- Joins a tiller rotor's tube to the removable hub that drives it.
- Datum: the hub's outer face; distances run outward along the axis.
- Hub: 120 mm outside; spigot 53.94 mm, 10 long, then a 52 mm nose to 44 mm. Six M10 screws on an 88 mm circle reach 12 mm past the datum.
- Rotor tube: begins at 36 mm, 75 mm outside, its end bored 64 mm for a depth of 30.
- The hub's spline is greased from here through an M6 nipple. The grease gun's coupler needs 25 mm along the axis.
- Torque: 500 N m, with shocks.
- Runs buried in wet soil.
- 400 a year.

Mud must stay out of the spline and grease must stay in, so the socket is blind. It is turned from S355, which takes both the threads and the weld to the tube.

A flange of 108 × 12 mm carries six M10 threads. At about 27 kN of preload each and a friction of 0.15 they grip with 24 kN, or 1.1 kN m at a radius of 44 mm: twice the torque. The 54 mm bore centres the hub's spigot.

Behind the flange a neck of 75 mm matches the tube. Its 10.5 mm wall gives the nipple a full thread. The nipple sits 25 mm from the datum, so the coupler just clears the flange.

A spigot of 63.9 mm, 18 long, centres the tube for welding. The bore ends at 46 mm, 2 mm beyond the hub's nose, on a floor 8 mm thick.

The part in FreeCAD (millimetres):

```python
"""Rotor socket. z runs outward along the axis from the rotor's middle; the datum, the hub's outer face, lies on z = 96."""

import math
import FreeCAD as App
import Part
from FreeCAD import Vector

UP = Vector(0, 0, 1)
REAR = Vector(1, 0, 0)
PLATE = 12  # thickness of the flange
ROTOR_TUBE = (75, 6)
ROTOR_TUBE_Y = (132, 582)
TUBE_SEAT, SPIGOT_PLAY = (64, 30), 0.1  # the tube's ends are faced and bored so wide and deep
HUB_BACK, HUB_END, HUB_SPIGOT, HUB_PCD, HUB_SCREW = 96, 140, (54, 10), 88, (10, 30)  # spigot: diameter and length
SOCKET_D = 108
GREASE_NIPPLE_D = 6  # thread, major diameter
COUPLER_ROOM = 25


def polar(r, angle):
    return r * math.cos(math.radians(angle)), r * math.sin(math.radians(angle))


def ring(pcd, count, start=0):
    return [polar(pcd / 2, start + 360 * k / count) for k in range(count)]


def holes(points, way, d, depth):
    return [Part.makeCylinder(d / 2, depth, p, way) for p in points]


def turned(profile):
    """The body of a profile of (radius, z)."""
    points = [Vector(r, 0, z) for r, z in profile]
    face = Part.Face(Part.makePolygon(points + points[:1]))
    return face.revolve(Vector(0, 0, 0), Vector(0, 0, 1), 360)


TUBE_R = ROTOR_TUBE[0] / 2
TUBE_SPIGOT = (TUBE_SEAT[0] - SPIGOT_PLAY) / 2
SOCKET_BACK = HUB_BACK + PLATE
SOCKET_FLOOR = HUB_END + 2
HUB_SCREWS = ring(HUB_PCD, 6, 30)
SOCKET_NIPPLE_Y = SOCKET_BACK + COUPLER_ROOM / 2 + 0.5
ROTOR_SOCKET_PROFILE = [(HUB_SPIGOT[0] / 2 + 0.5, HUB_BACK), (SOCKET_D / 2, HUB_BACK), (SOCKET_D / 2, SOCKET_BACK), (TUBE_R + 1, SOCKET_BACK), (TUBE_R, SOCKET_BACK + 1), (TUBE_R, ROTOR_TUBE_Y[0]), (TUBE_SPIGOT, ROTOR_TUBE_Y[0]),
                        (TUBE_SPIGOT, SOCKET_FLOOR + 7), (TUBE_SPIGOT - 1, SOCKET_FLOOR + 8), (0, SOCKET_FLOOR + 8), (0, SOCKET_FLOOR), (HUB_SPIGOT[0] / 2, SOCKET_FLOOR), (HUB_SPIGOT[0] / 2, HUB_BACK + 0.5)]

socket = turned(ROTOR_SOCKET_PROFILE)
socket = socket.cut(holes([Vector(x, y, HUB_BACK) for x, y in HUB_SCREWS], UP, HUB_SCREW[0], PLATE))
socket = socket.cut(holes([Vector(0, 0, SOCKET_NIPPLE_Y)], REAR, GREASE_NIPPLE_D, TUBE_R + 1))

result = socket
Part.show(result)
```
